A spoke-type rotor is built from ferrite magnets and laminated steel yokes, which only thin bridges tie to the hub on the shaft. One plate at each end must hold the bundle together; that makes 40,000 plates a year.

Centre everything on the shaft. Its seat is 22.045 mm, with a keyway 5 mm wide whose floor is 9.75 mm from the axis. Eight 4 mm pins run through the yokes at 24 mm radius, at 22.5° from the keyway and every 45° on. At 4,000 rpm each pin pulls outward on each plate with about 200 N. The magnets fill the space from 12.9 to 30.4 mm radius and mustn't creep out endways.

The rotor is 64 mm across in a 65 mm bore. The front plate rests on a 28 mm shaft collar, the rear one under a 31 mm ring. Balancing putty will be stuck to the outer faces. Flux must not leak from pole to pole through the plate.

Flux rules out ordinary steel: a magnetic plate would bridge neighbouring poles. Stainless 304 is practically non-magnetic and strong enough, and a flat disc can be pierced and blanked in one stroke.

With 2 mm of thickness, the pull of a pin presses on its hole with 200 / (4 × 2) = 25 MPa, which is low. Outside each hole 5.5 mm of metal remains. The diameter is 63 mm, enough to cover the magnets, yet 1 mm clear of the stator's bore.

The pin holes are reamed to 3.98 mm after blanking, so the pins press in and sit without play in the plate. The bore is 22.1 mm and slides over the seat. A tab 4.9 mm wide reaches into the keyway and sets the plate's angle. Front and rear plates are the same piece.

The model, in CadQuery:

```python
"""End plate."""

import math
import cadquery as cq

POLES = 8
ROTOR_PIN_R = 24
DOWEL_PRESS = 3.98
PLATE_T, PLATE_D = 2, 63
ROTOR_SEAT = 22
ROTOR_SLIP = 0.1
TAB_W = 4.9
TAB_R = 10


def polar(radius, angle):
    return radius * math.cos(math.radians(angle)), radius * math.sin(math.radians(angle))


def circle_of(radius, count, start=0):
    return [polar(radius, start + 360 * k / count) for k in range(count)]


ROTOR_PIN_POINTS = circle_of(ROTOR_PIN_R, POLES, 180 / POLES)


def keyed_bore():
    tab = (
        cq.Workplane("XY", origin=(TAB_R, 0, 0))
        .box(TAB_W, TAB_W, PLATE_T, centered=(False, True, False))
    )
    return cq.Workplane("XY").circle((ROTOR_SEAT + ROTOR_SLIP) / 2).extrude(PLATE_T).cut(tab)


plate = (
    cq.Workplane("XY")
    .circle(PLATE_D / 2)
    .pushPoints(ROTOR_PIN_POINTS)
    .circle(DOWEL_PRESS / 2)
    .extrude(PLATE_T)
    .cut(keyed_bore())
)

result = plate
```
